Each channel of a 96-channel pipettor has a plunger that must displace 300 µL of air within 25 mm of travel; 19,200 are needed a year. It hangs in an 8 mm plate with a 4.2 mm hole and a 6 mm counterbore 3 mm deep, where a foam pad needs the top 1 mm and presses down with 6 N. Measured down from the counterbore's floor at the empty position, a greased 3.8 × 1.5 mm O-ring sits in a 6.6 mm seat from 18 to 19.65 mm, a 4.4 mm cylinder follows, and a fixed fitting starts at 56 mm. The plate rises 25 mm to draw and drops 9 mm to strip tips, and the seal drags 1 to 2 N.

At 4 mm diameter, 25 mm of travel displaces 12.57 × 25 = 314 µL. The same diameter leaves a 1.3 mm gap to the seat's wall and squeezes the 1.5 mm cord by 13 %.

Both ends of the travel fix the length. With 46 mm below the head, the tip is still 1.35 mm past the seal's seat at full draw, and 1 mm clear of the fitting when the tips are stripped.

The head is 5.6 mm across and 2 mm high, which leaves the pad its 1 mm. It has 0.2 mm of room all round, and the shank 0.1 mm, so each piston can centre itself in its own seal.

For 19,200 a year I cold-head stainless wire, which forms the head without cutting it from thicker bar, and then grind the shank for the seal. A tapered end, 0.8 mm long, leads it through the O-ring without nicking it.

The part in build123d (millimetres):

```python
"""Piston."""

import math
from build123d import *

PISTON_D = 4
PISTON_L = 48
PISTON_HEAD_D = 5.6
PISTON_HEAD_H = 2


def outline(points, radius=0, corners=None):
    """A polygon, with all corners or the numbered ones rounded."""
    with BuildSketch() as sketch:
        with BuildLine():
            Polyline(*points, close=True)
        make_face()
        if radius:
            chosen = [points[k] for k in corners] if corners else points
            fillet([v for v in sketch.vertices() if any(math.dist((v.X, v.Y), p) < 0.01 for p in chosen)], radius)
    return sketch.sketch


def turned(points):
    """A half section (radius, z), stood up for a revolve about z."""
    return Plane.XZ * outline(points)


def piston_profile(r=PISTON_D / 2):
    """z = 0 is the underside of the head."""
    head, end = PISTON_HEAD_D / 2, PISTON_HEAD_H - PISTON_L
    return [(0, end), (r - 0.3, end), (r, end + 0.8), (r, 0), (head, 0), (head, PISTON_HEAD_H), (0, PISTON_HEAD_H)]


with BuildPart() as piston:
    revolve(turned(piston_profile()))

result = piston.part
```
